Two metal hull sections of an underwater vehicle meet face to face. One piece inside the joint has to seal both and carry the electronics racks, about 3 kg in all. Only one is needed a year.

Take the joint plane and the hull's axis as datum.
- Forward section: bore 164 mm for 17 mm, then 160 mm.
- Aft section: bore 164 mm for 17 mm, then a 157 mm land, 10 mm long, with a round notch of 8.2 mm centred 76.8 mm above the axis. The notch must set the racks' angle.
- Both 164 mm bores open out to 166.2 mm at the joint plane and taper down over the first 3.2 mm, to lead seals in.
- Four beams run aft, at ±48 mm across and ±48 mm up and down. Two run forward, at ±34 mm across and 44 mm below. All are 10 mm square with M4 threads in their ends.
- Camera and motor leads pass through.
- Water at up to 0.1 MPa reaches the joint plane from outside; both sides of the piece are dry.
- The four aft beams are screwed at their far ends to another bulkhead, which can't pass through the hull. Once the latches are opened and those four screws are out, the piece must slide out forward by hand.

Since both sides are dry, the web carries only the racks; sealing happens on the rim. That makes it a double spigot without a flange, so the two hulls still touch each other.

I turn it from 6061-T6. All four O-ring grooves are cut in one chucking, on a spare length, which keeps them concentric. The spigots are 163.85 mm, 0.15 mm under the bores. The grooves' floors lie 2.4 mm inside the bore, which squeezes 3 mm rings by a fifth.

The aft spigot is 17 mm long and stops on the land. The forward one is 16 mm, 1 mm short of its step, so it can't hold the hull faces apart.

The web is 5 mm thick at the aft end, with a 148 mm cup in front. Four round windows, the largest 72 mm, pass the leads between the six beam screws. The 8 mm key is left standing when the web's face is milled down, so it needs no separate pin. Its end is chamfered to find the notch.

The part in FreeCAD (millimetres):

```python
"""Fore bulkhead. A double spigot that couples the two metal hulls and carries the racks."""

import math
import FreeCAD as App
import Part
from FreeCAD import Vector

AFT = Vector(0, 1, 0)
CLEAR = {3: 3.4, 4: 4.5, 5: 5.5, 6: 6.6}


def both(half, middle=0):
    return middle + half, middle - half


SEAL_BORE = 164
SEAL_DEPTH = 17
SPIGOT, SPIGOT_PLAY, SPIGOT_BORE = 16, 0.15, 148
GROOVE_WIDTH = 4.15
GROOVE_DEPTH = 2.4
GROOVES_AT = (2.5, 8.5)
LEAD, LEAD_LENGTH = 0.5, 1.5
KEY_D = 8
KEY_LENGTH = 6
KEY_Z = 76.8
WEB = 5
TIE = 48
RAIL_X = 34
RAIL_Z = -44
TIES, RAILS = [(x, z) for z in (-TIE, TIE) for x in both(TIE)], [(x, RAIL_Z) for x in both(RAIL_X)]
WEB_WINDOWS = [(0, 6, 72), (57, 0, 28), (-57, 0, 28), (0, 59, 24)]  # x, z, diameter


def turn(points):
    """Revolves a half section of (radius, place along the axis)."""
    corners = [Vector(r, y, 0) for r, y in points]
    profile = Part.Face(Part.makePolygon(corners + corners[:1]))
    return profile.revolve(Vector(0, 0, 0), AFT, 360)


def drill(points, way, d, depth):
    """Holes into a face that looks along way."""
    return [Part.makeCylinder(d / 2, depth, Vector(*p), way * -1) for p in points]


def spigot(bore, root, tip):
    """The outline of a spigot from its root to its tip, without the grooves."""
    r, way = (bore - SPIGOT_PLAY) / 2, math.copysign(1, tip - root)
    return [(r, root), (r, tip - way), (r - LEAD, tip)]


def groove_places(root, tip):
    """The middles of a spigot's two O-ring grooves."""
    return [tip - math.copysign(g + GROOVE_WIDTH / 2, tip - root) for g in GROOVES_AT]


def seal_grooves(bore, root, tip):
    rings = []
    for y in groove_places(root, tip):
        a, b = both(GROOVE_WIDTH / 2, y)
        rings.append(turn([(bore / 2 - GROOVE_DEPTH, a), (bore / 2, a), (bore / 2, b), (bore / 2 - GROOVE_DEPTH, b)]))
    return rings


def mouth(bore, y, way, lead=LEAD, length=LEAD_LENGTH):
    """The lead-in of a bore."""
    return [(bore / 2 + lead, y), (bore / 2, y + way * length)]


KEY_AT = Vector(0, SEAL_DEPTH, KEY_Z)


def web_holes(y, way):
    holes = []
    for x, z, d in WEB_WINDOWS:
        holes += drill([(x, y, z)], way, d, WEB)
    return holes + drill([(x, y, z) for x, z in TIES + RAILS], way, CLEAR[4], WEB)


FORE_CUP = [*mouth(SPIGOT_BORE, -SPIGOT, 1), (SPIGOT_BORE / 2, SEAL_DEPTH - WEB)]

bulkhead = turn([(0, SEAL_DEPTH), *spigot(SEAL_BORE, 0, SEAL_DEPTH)[:0:-1], *spigot(SEAL_BORE, 0, -SPIGOT)[1:], *FORE_CUP, (0, FORE_CUP[-1][1])])
bulkhead = bulkhead.cut(seal_grooves(SEAL_BORE, 0, SEAL_DEPTH) + seal_grooves(SEAL_BORE, 0, -SPIGOT))
bulkhead = bulkhead.cut(web_holes(SEAL_DEPTH, AFT))

key = Part.makeCylinder(KEY_D / 2, KEY_LENGTH, KEY_AT, AFT)
key = key.makeChamfer(LEAD, [e for e in key.Edges if e.BoundBox.YMin > SEAL_DEPTH + KEY_LENGTH - 0.1])

result = bulkhead.fuse(key).removeSplitter()
Part.show(result)
```
